Eight of these lie side by side on the earth face of a connector's nose, at 2.1 mm pitch, and carry 5 V at a few mA. Measure y from the nose's front face and z from its axis.

A sprung finger from the mating inlet slides backward along each one, pressing with about 0.6 N, and rests at y = 11. It must first touch between y = 3.5 and 4, and its running surface is at z = 10.1. The nose's own face is at z = 10.

An insulating carrier is moulded round the row, from y = 2.2 to 29.5 and z = 8.4 to 10. Behind it a wire with a 0.4 mm tinned tip is soldered to the underside at z = 9.05, over 2.5 mm of length. There is room back to y = 34. Leave at least 0.8 mm between neighbours. The cord is unplugged and replugged in service, in dry rooms. Quantity: 800,000 a year.

The strip has to stay flat under a wiping finger, keep a clean surface at 5 V and take solder. Phosphor bronze, 0.3 mm thick and 1.2 mm wide, plated with gold on nickel, does all three. It leaves 0.9 mm between neighbours. At 800,000 a year a progressive die at the row's pitch is the obvious tool.

The front end dips by 0.6 mm over its last 0.9 mm. It is thus buried in the carrier, where a finger cannot catch it, and the finger climbs a rounded ramp, touching at about y = 3.7. The flat then runs to about y = 14.5, well past the resting point.

There the strip drops by 0.75 mm, so that the carrier's plastic closes over it and locks it. The tail runs on to y = 32.5, 3 mm beyond the carrier, for the solder joint. All bends are 0.9 mm inside, three times the thickness.

The model, in CadQuery:

```python
"""Signal strip."""

import cadquery as cq

NOSE_H = 20
SIGNAL_W = 1.2
SIGNAL_T = 0.3
SIGNAL_R = 0.9
TAIL_Z = 9.2
STRIP_END = 32.5
STRIP_Z = NOSE_H / 2 - 0.05
STRIP = [(3.2, STRIP_Z - 0.6), (4.1, STRIP_Z), (14.8, STRIP_Z), (16, TAIL_Z), (STRIP_END, TAIL_Z)]


def leaf(points, w, t, r):
    """Bent strip, w wide along x, about a middle line of (y, z) points."""
    corners = [cq.Vector(0, y, z) for y, z in points]
    middle = cq.Wire.makePolygon(corners).fillet(r + t / 2)
    start = cq.Plane(origin=corners[0], xDir=(1, 0, 0), normal=corners[1] - corners[0])
    return cq.Workplane(start).rect(w, t).sweep(cq.Workplane(obj=middle))


def make_signal_strip():
    return leaf(STRIP, SIGNAL_W, SIGNAL_T, SIGNAL_R)


result = make_signal_strip()
```
